Floor stand of a palletizing arm; 300 a year, IP54. Datum: waist axis at floor level, x forward, mm.
- Floor: four M16 anchors at x, y = ±135; two 10 mm locating holes at x −180, y ±130.
- Waist reducer, fixed side: pilot 150, face at z 62, nine M10 on circle 125 from below, 8 mm dowel at 20°.
- Cable sleeve on the axis: 50 outside, flange 80 against z 48, four M5 on circle 68.
- Connector plate 258 × 134, upright: inner face at x −289.5, centre z 77, six M5.
- Bottom cover 260 across at z 8, six M4 on circle 246.
- Harness clamp: two M5 at x −185, y ±32, z 48.
- Earth wires: one M5 at x −185, y 32, z 68.
- Grease line to the reducer: M10×1 from below, through the deck at x 0, y 46.
- Two stop tubes, M6, at x −178.5, y ±21.3, z 162.5, pointing sideways and 20° forward; 11 kN each.
- Turning above: reducer case 222 across from z 98, turntable within radius 147 from z 120 and 174 from z 174, a striker outside radius 165 from z 157.
- A crash tips the reducer with 3.7 kN m.

The crash sets the structure. It pulls the worst reducer screw with 4 × 3.7 kN m / (9 × 0.125 m) = 13 kN, and, when the arm stands diagonally, one anchor with 3.7 / 0.38 = 10 kN. Ductile iron takes such shocks without cracking, and sand casting makes drum, cable box and foot in one piece.

A deck inside the drum carries the reducer; it is 14 mm thick under it and 10 mm from there to the drum. The drum, 322 mm across at its top, has a wall of about 8 mm at the rim, which grows to 12 mm at the deck, and stays inside the striker's path. One core forms the cable room and prints in the bottom hatch and the rear window, which later give access to plugs and screws.

The foot stands on four pads, 3 mm proud, so only these are milled flat. Bosses keep the cover and plate screws blind, so water cannot follow the threads. The block for the stop tubes grows out of the box behind the drum. The dowel hole is a radial slot: the pilot centres the reducer, the dowel only clocks it.

The part in build123d (millimetres):

```python
"""Base."""

import functools
import math
from collections import namedtuple
from build123d import *

DRAFT = 1.1  # degrees, on the sand casting
STOCK = 3  # left on cast faces that are machined
LEAD_IN = 0.6  # chamfer at the mouth of a seat
Thread = namedtuple("Thread", "pitch clearance head")
METRIC = {3: Thread(0.5, 3.4, 5.5), 4: Thread(0.7, 4.5, 7), 5: Thread(0.8, 5.5, 8.5), 6: Thread(1, 6.6, 10), 8: Thread(1.25, 9, 13), 10: Thread(1.5, 11, 16), 12: Thread(1.75, 13.5, 18), 14: Thread(2, 15.5, 21)}
SLEEVE_SEAL = (50, 62, 7)
GROOVE_DEPTH = 1.6
GROOVE_WIDTH = 2.7
GASKET_RECESS = 2
GASKET_BAND = 6
MARK_WIDTH, MARK_DEPTH = 2, 1  # the zero mark is a milled notch; it lines up with the turntable's at the zero of the waist
PLUG_THREAD = 10
PLUG_PITCH = 1
DOWEL_D, DOWEL_LENGTH, DOWEL_FLOAT = 8, 20, 0.5  # DOWEL_FLOAT: each way along a slot
Reducer = namedtuple("Reducer", "flange screws pilot carrier output bore gear length ratio")
J1_REDUCER = Reducer((222, 36, 58), (204, 8, 10), (182, 68), 150, (125, 10, 19), 56, 62, 68, 32.54)
J2_REDUCER = Reducer((159, 14, 36), (145, 16, 6), (130, 54), 118, (90, 10, 19), 24, 23, 65, 126)
J3_REDUCER = Reducer((133, 14, 34), (121, 16, 5), (108, 52), 104, (88, 8, 13), 20, 19, 62, 107.66)
FOOT_TOP, FOOT_RELIEF = 23, 3
FOOT_REAR, FOOT_FRONT, FOOT_HALF, FOOT_RECESS = -157, 173, 172, 7
PAD_REAR_END, PAD_FRONT_START, PAD_FRONT_INNER = -40, 44, 60
ANCHOR_PITCH, ANCHOR_D = 270, 18
LOCATING_HOLE = (-180, 130, 10)
DRUM_R, DRUM_TOP, BASE_WALL = 161, 172, 8
BOX_REAR, BOX_FRONT, BOX_HALF, BOX_TOP = -288, -222, 150, 150
NECK_START, NECK_HALF = -186, 100
DECK_UNDER, DECK_TOP, DECK_BOSS_R = 48, 62, 83  # the deck that carries the J1 reducer
HATCH_D, HATCH_Z, HATCH_CIRCLE, HATCH_SCREWS = 222, 8, 246, 6
WINDOW_HALF, WINDOW_Z = 108, (30, 124)  # behind the connector plate
PLATE_X = -289.5
PLATE_HALF = 129
PLATE_Z = (10, 144)
PLATE_MARGIN = 8
SLEEVE_CIRCLE = 68
CLAMP_X = -185
CLAMP_SCREW = (32, 48)
PILLAR_SIZE, PILLAR_TOP, BASE_EARTH, DRAIN_D = (30, 14), 76, (CLAMP_SCREW[0], 68), 8
BLOCK_FACE, BLOCK_TOP = (-24, 13), 171  # each face, inward and outward from its tube
CRUSH_R, CRUSH_ANGLE, CRUSH_BACK, CRUSH_Z = 175, 20, 41, 162.5  # a tube is tangent to this radius at this angle, and starts so far before
RIM_R = 174
KIDNEY_ANGLE = -5
X, Y, Z = Vector(1, 0, 0), Vector(0, 1, 0), Vector(0, 0, 1)
ROUND = "round"


def polar(r, angle, about=(0, 0)):
    return about[0] + r * math.cos(math.radians(angle)), about[1] + r * math.sin(math.radians(angle))


def ring(d, count, first=0, about=(0, 0)):
    """Points evenly spaced on a circle."""
    return [polar(d / 2, first + 360 * k / count, about) for k in range(count)]


def spot(axis, u, v, h):
    """The point (u, v) of a drawing that is seen along the axis, at h along it."""
    return {"x": Vector(h, u, v), "y": Vector(u, h, v), "z": Vector(u, v, h)}[axis]


def box_nodes(u0, u1, v0, v1, r):
    return [(u0, v0, r), (u1, v0, r), (u1, v1, r), (u0, v1, r)]


def centred(width, height, r, about=(0, 0)):
    return box_nodes(about[0] - width / 2, about[0] + width / 2, about[1] - height / 2, about[1] + height / 2, r)


def turned_by(nodes, angle, about=(0, 0)):
    """The same nodes, turned about their origin and moved to another."""
    c, s = math.cos(math.radians(angle)), math.sin(math.radians(angle))
    return [(about[0] + u * c - v * s, about[1] + u * s + v * c, *rest) for u, v, *rest in nodes]


def outline(nodes, axis="z", at=0, inset=0):
    """A closed outline of lines and tangent arcs, anticlockwise. A node is a corner (u, v, radius), or a circle (u, v, radius, ROUND) that it wraps."""
    sides = []
    for a, b in zip(nodes, nodes[1:] + nodes[:1]):
        ra, rb = (n[2] if ROUND in n else 0 for n in (a, b))
        heading = math.atan2(b[1] - a[1], b[0] - a[0]) - math.asin((rb - ra) / math.dist(a[:2], b[:2]))
        sides.append((heading, Vector(-math.sin(heading), math.cos(heading))))
    bends = []
    for node, (before, left_before), (after, left_after) in zip(nodes, sides[-1:] + sides[:-1], sides):
        centre, turn = Vector(node[:2]), (after - before) % math.tau
        r = node[2] - inset
        if ROUND not in node:
            turn -= math.tau * (turn > math.pi)
            r = math.copysign(max(node[2] - math.copysign(1, turn) * inset, 0.5), turn) if node[2] else 0
            centre += (left_before + left_after) * ((r + inset) / (1 + left_before.dot(left_after)))
        rim = [centre + Vector(math.sin(h), -math.cos(h)) * r for h in (before, before + turn / 2, after)]
        bends.append([spot(axis, p.X, p.Y, at) for p in (rim if r else rim[:1])])
    edges = []
    for bend, following in zip(bends, bends[1:] + bends[:1]):
        if len(bend) == 3:
            edges.append(Edge.make_three_point_arc(*bend))
        edges.append(Edge.make_line(bend[-1], following[0]))
    return Wire(edges)


def prism(nodes, axis, start, end, inset=0):
    """An outline extruded along an axis."""
    return Solid.extrude(Face(outline(nodes, axis, start, inset)), spot(axis, 0, 0, end - start))


def drafted(nodes, axis, start, end, parting, true_at=None, inset=0, draft=DRAFT, edge=(0, 0)):
    """An outline extruded with draft on both sides of the parting. It has its drawn size at true_at; edge rounds its two ends."""
    slope = math.tan(math.radians(draft))
    spare = abs(true_at - parting) if true_at is not None else 0
    levels = [start, parting, end] if start < parting < end else [start, end]
    solid = Solid.make_loft([outline(nodes, axis, h, inset + slope * (abs(h - parting) - spare)) for h in levels], ruled=True)
    for radius, side in zip(edge, (0, -1)):
        if radius:
            solid = solid.fillet(radius, solid.faces().sort_by(Axis((0, 0, 0), spot(axis, 0, 0, 1)))[side].edges())
    return solid


def spun(profile, axis="z", about=(0, 0), inset=0):
    """A profile of corners (r, h) or (r, h, radius), revolved about an axis."""
    nodes = [(*p, 0)[:3] for p in profile]
    place = Plane(spot(axis, *about, 0), x_dir=spot(axis, 1, 0, 0), z_dir=spot(axis, 0, 0, 1))
    return place * Solid.revolve(Face(outline(nodes, "y", 0, inset)), 360, Axis.Z)


def boss(r, axis, about, start, end, parting, edge=(0, 0), draft=DRAFT):
    """A round cast boss, drafted from the parting; r holds where it is widest."""
    widest = min(max(parting, start), end)
    slim = lambda h: r - math.tan(math.radians(draft)) * abs(h - widest)
    waist = [(r, widest)] if start < widest < end else []
    return spun([(0, start), (slim(start), start, edge[0]), *waist, (slim(end), end, edge[1]), (0, end)], axis, about)


def oblong(length, width, about=(0, 0), angle=0):
    """Nodes of a pad with round ends, length between their centres."""
    return turned_by([(-length / 2, 0, width / 2, ROUND), (length / 2, 0, width / 2, ROUND)], angle, about)


Cut = namedtuple("Cut", "kind note points way d depth cored extra", defaults=(0, None))


def on(axis, h, *points):
    return [spot(axis, u, v, h) for u, v in points]


def skim(note, points, way, d, cored=0, over=STOCK + 1):
    """A round spot face whose finished level lies at the points."""
    return Cut("pocket", note, [p - way * over for p in points], way, d, over, cored)


def flat(note, axis, h, way, u0, u1, v0, v1, over=STOCK + 1):
    """A milled rectangle whose finished level lies at h."""
    return Cut("flat", note, [spot(axis, u, v, h) - way * over for u, v in ((u0, v0), (u1, v1))], way, 20, over, 0, (axis, box_nodes(u0, u1, v0, v1, 10)))


def pocket(note, points, way, d, depth, cored=0):
    return Cut("pocket", note, points, way, d, depth, cored)


def seat(note, points, way, d, depth, cored=0, in_line=False):
    """A fitting bore with a lead-in."""
    return Cut("seat", note, points, way, d, depth, cored, in_line)


def drill(note, points, way, d, depth, through=True):
    return Cut("drill", note, points, way, d, depth, 0, through)


def tap(note, points, way, d, depth, through=False, pitch=None):
    return Cut("tap", note, points, way, d, depth, pitch or METRIC[d].pitch, through)


def mark(note, axis, h, way, about, angle, r0, r1, depth=MARK_DEPTH):
    """A notch along a radius."""
    return Cut("mark", note, on(axis, h, polar(r0, angle, about), polar(r1, angle, about)), way, MARK_WIDTH, depth)


def dowel_slot(note, axis, h, way, at, about, depth, through=False):
    """A drilled hole that is opened to a slot along its radius: the dowel in it clocks, and leaves the centring to the pilot."""
    middle, centre = on(axis, h, at, about)
    along = (middle - centre).normalized() * DOWEL_FLOAT
    return drill(note, [middle], way, DOWEL_D - 0.2, depth + 1, through), Cut("slot", note, [middle - along, middle + along], way, DOWEL_D, depth)


def drilled_size(cut):
    """Diameter and full-diameter depth of the drill that starts a hole."""
    if cut.kind == "tap":
        return round((cut.d - cut.cored) * 10 + 0.01) / 10, cut.depth + (0 if cut.extra else 3 * cut.cored)
    if cut.kind == "ream":
        return cut.d - 0.2, cut.depth + (0 if cut.extra else 1)
    return cut.d, cut.depth


def removed(cut):
    """The room that a cut clears."""
    if cut.kind == "flat":
        axis, nodes = cut.extra
        start = cut.points[0].dot(spot(axis, 0, 0, 1))
        return [prism(nodes, axis, start, start + cut.depth * cut.way.dot(spot(axis, 0, 0, 1)))]
    if cut.kind == "kidney":
        across = Plane(cut.points[0], z_dir=cut.way)
        path = Edge.make_three_point_arc(*(across.to_local_coords(p) for p in cut.points))
        return [Solid.extrude(across * Face(Wire([path]).offset_2d(cut.d / 2)), cut.way * cut.depth)]
    if cut.kind == "mark":
        start, end = cut.points
        return [Plane((start + end) / 2, x_dir=end - start, z_dir=cut.way) * prism(oblong((end - start).length, cut.d), "z", -1, cut.depth)]
    if cut.kind == "slot":
        start, end = cut.points
        place, length = Plane((start + end) / 2, x_dir=end - start, z_dir=cut.way), (end - start).length
        mouth = Solid.extrude_taper(Face(outline(oblong(length, cut.d + 2 * LEAD_IN), "z", 0)), Z * 2 * LEAD_IN, 45)
        return [place * mouth, place * prism(oblong(length, cut.d), "z", 0, cut.depth)]
    r = cut.d / 2
    wall = [(r + LEAD_IN, 0), (r, LEAD_IN)] if cut.kind in ("seat", "ream") else [(r, 0)]
    floor = [(r, cut.depth), (0, cut.depth)]
    if cut.kind in ("drill", "ream", "tap") and not cut.extra:
        d, depth = drilled_size(cut)
        floor = [(r, cut.depth), *([(d / 2, cut.depth), (d / 2, depth)] if d < cut.d else []), (0, depth + d / 2 * math.tan(math.radians(20)))]
    tool = spun([(0, 0), *wall, *floor])
    return [Plane(p, z_dir=cut.way) * tool for p in cut.points]


def machine(cuts):
    """Takes the cuts out of the piece that is being built."""
    for cut in cuts:
        add(removed(cut), mode=Mode.SUBTRACT, clean=False)


ORIGIN = (0, 0)
J1_OUTPUT_SCREWS = ring(J1_REDUCER.output[0], 9)
J1_DOWEL, J2_DOWEL, J3_DOWEL = (polar(r.output[0] / 2, a) for r, a in ((J1_REDUCER, 20), (J2_REDUCER, 270), (J3_REDUCER, KIDNEY_ANGLE + 60)))  # one clocks each carrier
SLOPE = math.tan(math.radians(DRAFT))


def both_sides(nodes):
    """A plan that is symmetric about y = 0, from its half on the near side."""
    return nodes + [(u, -v, *rest) for u, v, *rest in reversed(nodes)]


BOX_PLAN = both_sides([(BOX_REAR, -BOX_HALF, 5), (BOX_FRONT, -BOX_HALF, 7), (NECK_START, -NECK_HALF, 8), (-126, -NECK_HALF, 30), (-96, -124, 5)])
PLATE_SCREWS = [(y, z) for y in (-PLATE_HALF + PLATE_MARGIN, 0, PLATE_HALF - PLATE_MARGIN) for z in (PLATE_Z[0] + PLATE_MARGIN, PLATE_Z[1] - PLATE_MARGIN)]
SLEEVE_SCREWS, HATCH_HOLES, DECK_PORT = ring(SLEEVE_CIRCLE, 4, 45), ring(HATCH_CIRCLE, HATCH_SCREWS, 30), (0, 46)
PLATE_SEAL = (-WINDOW_HALF - GASKET_BAND, WINDOW_HALF + GASKET_BAND, WINDOW_Z[0] - GASKET_BAND, WINDOW_Z[1] + GASKET_BAND)
CLAMP_SCREWS = [(side * CLAMP_SCREW[0], CLAMP_SCREW[1]) for side in (1, -1)]
CRUSH_ROOT, *BLOCK_CORNERS = turned_by([(CRUSH_R + r, -CRUSH_BACK) for r in (0, *BLOCK_FACE)], 180 + CRUSH_ANGLE)
CRUSH_TUBES = [(Vector(CRUSH_ROOT[0], side * CRUSH_ROOT[1], CRUSH_Z), Vector(*polar(1, 180 + side * (CRUSH_ANGLE + 90)), SLOPE).normalized()) for side in (1, -1)]


@functools.cache
def base_outside():
    side, front = FOOT_HALF - FOOT_RECESS, FOOT_FRONT - FOOT_RECESS
    foot = both_sides([(BOX_FRONT - 20, 1 - BOX_HALF, 1), (FOOT_REAR + 10, 1 - BOX_HALF, 1), (FOOT_REAR + 10, -side, 1), (front, -side, 12)])
    pads = [(FOOT_REAR, PAD_REAR_END, FOOT_HALF - 75, FOOT_HALF, 4), (PAD_FRONT_START, FOOT_FRONT, PAD_FRONT_INNER, FOOT_HALF, 7)]
    block = both_sides([(*at, 2) for at in BLOCK_CORNERS[::-1]])
    with BuildPart() as base:
        add(drafted(foot, "z", FOOT_RELIEF, FOOT_TOP, FOOT_RELIEF, edge=(0, 2)))
        for x0, x1, y0, y1, r in pads:
            for near, far in ((y0, y1), (-y1, -y0)):
                add(drafted(box_nodes(x0, x1, near, far, r), "z", -STOCK, FOOT_TOP, FOOT_RELIEF, edge=(0, 2)))
        add(drafted(BOX_PLAN, "z", FOOT_RELIEF, BOX_TOP, FOOT_RELIEF, BOX_TOP / 2, edge=(0, 3)))
        add(drafted(box_nodes(BOX_REAR - STOCK, BOX_REAR + 6, -PLATE_HALF - 3, PLATE_HALF + 3, 2), "z", FOOT_RELIEF, PLATE_Z[1] + 3, FOOT_RELIEF, PLATE_Z[1]))
        toe = DRUM_R + (DRUM_TOP - FOOT_TOP) * SLOPE
        with BuildPart():
            add(spun([(0, FOOT_TOP - 5), (toe + 6, FOOT_TOP - 5), (toe + 6, FOOT_TOP), (toe, FOOT_TOP, 5), (DRUM_R, DRUM_TOP + STOCK), (0, DRUM_TOP + STOCK)]))
            add(drafted(foot, "z", FOOT_RELIEF, DRUM_TOP + STOCK, FOOT_RELIEF, draft=1), mode=Mode.INTERSECT)
        add(drafted(block, "z", BOX_TOP - 2, BLOCK_TOP, BOX_TOP - 2, CRUSH_Z, edge=(0, 0.5)))
    return base.part


@functools.cache
def base_rooms():
    """The room of the reducer above the deck, and that of the cables under it and in the box.."""
    inner, floor = DRUM_R - BASE_WALL, FOOT_RELIEF + BASE_WALL
    upper = spun([(0, DECK_TOP + 3 + STOCK), (DECK_BOSS_R, DECK_TOP + 3 + STOCK, 3), (DECK_BOSS_R + 8, DECK_TOP, 6), (inner - 2, DECK_TOP, 8), (inner + 1, DRUM_TOP + 30), (0, DRUM_TOP + 30)])
    with BuildPart() as lower:
        add(spun([(0, -25), (HATCH_D / 2 - 1, -25), (HATCH_D / 2, FOOT_RELIEF), (HATCH_D / 2 - 0.3, floor + 4, 3), (inner, floor + 4, 8), (inner - 1, DECK_TOP - 10, 8),
                  (DECK_BOSS_R + 12, DECK_TOP - 10, 6), (DECK_BOSS_R, DECK_UNDER - STOCK, 3), (0, DECK_UNDER - STOCK)]))
        with BuildPart(mode=Mode.PRIVATE) as box:
            add(drafted(BOX_PLAN, "z", floor, BOX_TOP - BASE_WALL, FOOT_RELIEF, BOX_TOP / 2, inset=BASE_WALL))
            add(spun([(0, 0), (inner - 14, 0), (inner - 14, DECK_TOP - 10), (DRUM_R + 2, DECK_TOP - 10, 8), (DRUM_R, DRUM_TOP), (0, DRUM_TOP)]), mode=Mode.SUBTRACT)
        add(box.part)
        add(prism(box_nodes(-WINDOW_HALF, WINDOW_HALF, *WINDOW_Z, 10), "x", BOX_REAR - 20, BOX_REAR + 14))
        # Bosses keep the screws of both plates blind
        add([boss(8, "x", at, BOX_REAR, BOX_REAR + 15, BOX_REAR, (0, 2)) for at in PLATE_SCREWS], mode=Mode.SUBTRACT)
        add([boss(7, "z", at, HATCH_Z, HATCH_Z + 14, HATCH_Z, (0, 2)) for at in HATCH_HOLES], mode=Mode.SUBTRACT)
        add([prism(centred(*PILLAR_SIZE, 2, (CLAMP_X + PILLAR_SIZE[0] / 2, y)), "z", floor - 1, PILLAR_TOP) for y, _ in CLAMP_SCREWS], mode=Mode.SUBTRACT)
    return upper, lower.part


BASE_CUTS = [
    flat("near feet", "z", 0, Z, FOOT_REAR - 12, FOOT_FRONT + 12, -FOOT_HALF - 8, -PAD_FRONT_INNER + 8),
    flat("far feet", "z", 0, Z, FOOT_REAR - 12, FOOT_FRONT + 12, PAD_FRONT_INNER - 8, FOOT_HALF + 8),
    skim("recess for the bottom cover", on("z", HATCH_Z, ORIGIN), Z, HATCH_CIRCLE + 16, HATCH_D - 4, HATCH_Z),
    pocket("recess for its gasket", on("z", HATCH_Z, ORIGIN), Z, HATCH_D + 2 * GASKET_BAND, GASKET_RECESS, HATCH_D - 4),
    skim("underside of the deck", on("z", DECK_UNDER, ORIGIN), Z, 2 * DECK_BOSS_R + 12),
    pocket("O-ring of the sleeve", on("z", DECK_UNDER, ORIGIN), Z, SLEEVE_SEAL[0] + 2 * GROOVE_WIDTH, GROOVE_DEPTH),
    drill("anchor holes", on("z", 0, *ring(ANCHOR_PITCH * math.sqrt(2), 4, 45)), Z, ANCHOR_D, FOOT_TOP + 1),
    drill("locating holes", on("z", FOOT_RELIEF, *[(LOCATING_HOLE[0], side * LOCATING_HOLE[1]) for side in (1, -1)]), Z, LOCATING_HOLE[2], FOOT_TOP),
    drill("screws of the J1 carrier", on("z", DECK_UNDER, *J1_OUTPUT_SCREWS), Z, METRIC[10].clearance, 21),
    *dowel_slot("dowel of the J1 carrier", "z", DECK_TOP, -Z, J1_DOWEL, ORIGIN, DOWEL_LENGTH / 2 + 0.5),
    tap("screws of the sleeve", on("z", DECK_UNDER, *SLEEVE_SCREWS), Z, 5, 8),
    tap("J1 grease inlet", on("z", DECK_UNDER, DECK_PORT), Z, PLUG_THREAD, 21, True, PLUG_PITCH),
    tap("screws of the bottom cover", on("z", HATCH_Z, *HATCH_HOLES), Z, 4, 7.5),
    skim("rim of the drum", on("z", DRUM_TOP, ORIGIN), -Z, 2 * DRUM_R + 6, 2 * (DRUM_R - BASE_WALL) - 4),
    skim("boss of the deck", on("z", DECK_TOP + 3, ORIGIN), -Z, 2 * DECK_BOSS_R + 12),
    seat("pilot of the J1 carrier", on("z", DECK_TOP + 3, ORIGIN), -Z, J1_REDUCER.carrier, 3),
    seat("seat of the sleeve", on("z", DECK_TOP, ORIGIN), -Z, SLEEVE_SEAL[0], DECK_TOP - DECK_UNDER + 1),
    flat("face of the connector plate", "x", PLATE_X, X, -PLATE_HALF - 10, PLATE_HALF + 10, -6, PLATE_Z[1] + 10, 6),
    flat("recess for its gasket", "x", PLATE_X + GASKET_RECESS, X, *PLATE_SEAL, GASKET_RECESS),
    tap("screws of the connector plate", on("x", PLATE_X, *PLATE_SCREWS), X, 5, 9.5),
    tap("pillars: harness clamp and earth wires", on("x", CLAMP_X, *CLAMP_SCREWS, BASE_EARTH), X, 5, 9.5),
    mark("zero of J1", "z", BLOCK_TOP, -Z, ORIGIN, 180, RIM_R + 2, RIM_R + 13),
    drill("drain", on("y", DRUM_R + 4, (0, DECK_TOP + DRAIN_D / 2 + 0.3)), -Y, DRAIN_D, 26),
    *[tap("crush tube", [at], -out, 6, 10.5) for at, out in CRUSH_TUBES]]


@functools.cache
def base_casting():
    with BuildPart() as base:
        add(base_outside())
        for room in base_rooms():
            add(room, mode=Mode.SUBTRACT)
    return base.part


with BuildPart() as base:
    add(base_casting())
    machine(BASE_CUTS)

result = base.part
```
